Between the gears and the motor of a robot's joint drive we need a wall that keeps grease off the windings and carries the rotor's front bearing.

All depths count from the drive's mounting face. The motor shell has a bore of 81.5, open toward the motor, that ends at a shoulder 32 deep; the opening beyond the shoulder is 75. The bearing is a 6802 (15 × 24 × 5, inner ring 17.9 outside). It lies from 33.5 to 38.5 deep, and the rotor shaft's shoulder stands against its rear. A gear collar of 10 passes through the middle. The windings begin at 35.5 and leave a clear opening of 64.

A spring at the rotor's far end pushes the bearing toward the gears with 84 N. The wall must stay put without taking room from the shell. We need 240 a year.

Only 3.5 mm lie between the shell's shoulder and the windings. A flat web 2.5 thick fits there and leaves 1 mm of air. The bearing needs more depth, so its seat stands in a hub of 29 that reaches back through the windings' opening.

The seat is cut to 24.03, which gives the outer ring 0.03 of play for a bonded joint until the wall is shrunk in. A 1.5 mm lip with a hole of 21 stops that ring but clears the inner one. The spring's push goes through the lip and holds the wall against the shell's shoulder.

The rim is 81.6 in a bore of 81.5. Warming an aluminium shell by 80 K opens it by 0.15, so the wall drops in and needs no screws. Once cold, the shell squeezes the rim by about half of the 0.1, or 0.06%. At the hub this grows to about 0.1%, which closes the bearing's seat by some 0.02 and leaves 0.01 of play. So the bearing is bonded in after the wall has cooled in the shell, not before.

It is turned from 7075-T6, with rim and bearing seat cut in one chucking so that the rotor runs true to the shell.

CAD program (CadQuery, mm):

```python
"""Medium bulkhead."""

import cadquery as cq

LEAD_IN = 0.4
SEAT_PLAY = 0.03
BEARINGS = {"6802": (15, 17.9, 24, 5)}  # bore, inner ring, outside, width
LIP = 4
BULKHEAD_WEB = 2.5
BEARING_LIP = 1.5

roller = (50, 80, 13)
gear_width = 15
bulkhead = 81.5
shrink = 0.1
_, _, seat, width = BEARINGS["6802"]

z_gears = -LIP - roller[2]
z_bulkhead = z_gears - gear_width
z_stack = z_bulkhead - BEARING_LIP - width

top, hub, c = z_bulkhead, z_stack, LEAD_IN
lip_radius = (seat - 3) / 2
rim_radius = (bulkhead + shrink) / 2
hub_radius = (seat + 5) / 2
seat_radius = (seat + SEAT_PLAY) / 2

result = (
    cq.Workplane("XZ")
    .polyline([
        (lip_radius, top),
        (rim_radius - c, top),
        (rim_radius, top - c),
        (rim_radius, top - BULKHEAD_WEB),
        (hub_radius, top - BULKHEAD_WEB),
        (hub_radius, hub + c),
        (hub_radius - c, hub),
        (seat_radius + c, hub),
        (seat_radius, hub + c),
        (seat_radius, top - BEARING_LIP),
        (lip_radius, top - BEARING_LIP),
    ])
    .close()
    .revolve(360, (0, 0, 0), (0, 1, 0))
)
```
